A status light on each long side of a warehouse vehicle shines through a round-ended slot, 296.6 × 14.6 mm, in a 2 mm steel panel, and needs a window that spreads the light of separate LEDs into an even strip. From behind, the window goes onto two M3 studs 320 mm apart on the slot's centreline, followed by 4 mm spacers and a 334 × 20 mm LED board; the panel is flat for 13 mm below that centreline and 12 mm above it. It sees 5 to 40 °C indoors, and 200 are wanted a year.

Opal acrylic scatters the light, so single LEDs do not show as dots. The window is a stepped bar: a flange that stays behind the panel and a nose that fills the slot.

The nose measures 296 × 14 mm, 0.3 mm clear all round, and is 4 mm high, so it stands 2 mm proud of the panel. The 3 mm flange is 336 × 20 mm. That covers both studs and keeps within the panel's flat band.

Acrylic grows more than steel, by roughly 58 millionths per degree. Over 320 mm and 20 degrees that is 0.37 mm. Round holes of 3.4 mm on 3 mm studs allow 0.4 mm between them. That leaves only 0.03 mm for errors in the spacing of the studs and the holes, and a bar with such holes can bind when warm. So both holes are slots 3.4 mm wide and 4.4 mm long, lying along the bar; they allow 1.4 mm, which leaves 1.03 mm for those errors. Lengthwise the nose now places the bar: it has 0.6 mm of play in the panel's slot, and outgrows the steel by 0.34 mm.

At 200 a year a mould is not needed. The outline is laser cut from sheet and the step is milled.

The part in FreeCAD (millimetres):

```python
"""Lens."""

import FreeCAD as App
import Part
from FreeCAD import Vector

LENS_LENGTH = 296
LENS_HEIGHT = 14
LENS_FLANGE = (336, 20, 3)
LENS_NOSE = 4
LENS_STUDS = (-160, 160)
STUD_SLOT_LENGTH = 4.4  # along the bar, as acrylic grows more than steel
CLEAR = {3: 3.4, 4: 4.5, 5: 5.5, 6: 6.6, 8: 9, 10: 11, 12: 13.5}

nose = LENS_NOSE


def slot(x, z, length, width, height):
    """A round-ended bar along x, centred on (x, 0), standing on z."""
    r = width / 2
    c = length / 2 - r
    edges = [
        Part.LineSegment(Vector(x - c, -r, z), Vector(x + c, -r, z)),
        Part.Arc(Vector(x + c, -r, z), Vector(x + c + r, 0, z), Vector(x + c, r, z)),
        Part.LineSegment(Vector(x + c, r, z), Vector(x - c, r, z)),
        Part.Arc(Vector(x - c, r, z), Vector(x - c - r, 0, z), Vector(x - c, -r, z)),
    ]
    wire = Part.Wire([e.toShape() for e in edges])
    return Part.Face(wire).extrude(Vector(0, 0, height))


length, width, thickness = LENS_FLANGE
strip = Part.makeBox(length, width, thickness, Vector(-length / 2, -width / 2, -thickness))
strip = strip.makeFillet(3, [e for e in strip.Edges if e.BoundBox.ZLength > thickness / 2])
for x in LENS_STUDS:
    strip = strip.cut(slot(x, -thickness - 1, STUD_SLOT_LENGTH, CLEAR[3], thickness + 2))
strip = strip.fuse(slot(0, 0, LENS_LENGTH, LENS_HEIGHT, nose)).removeSplitter()

result = strip
Part.show(result)
```
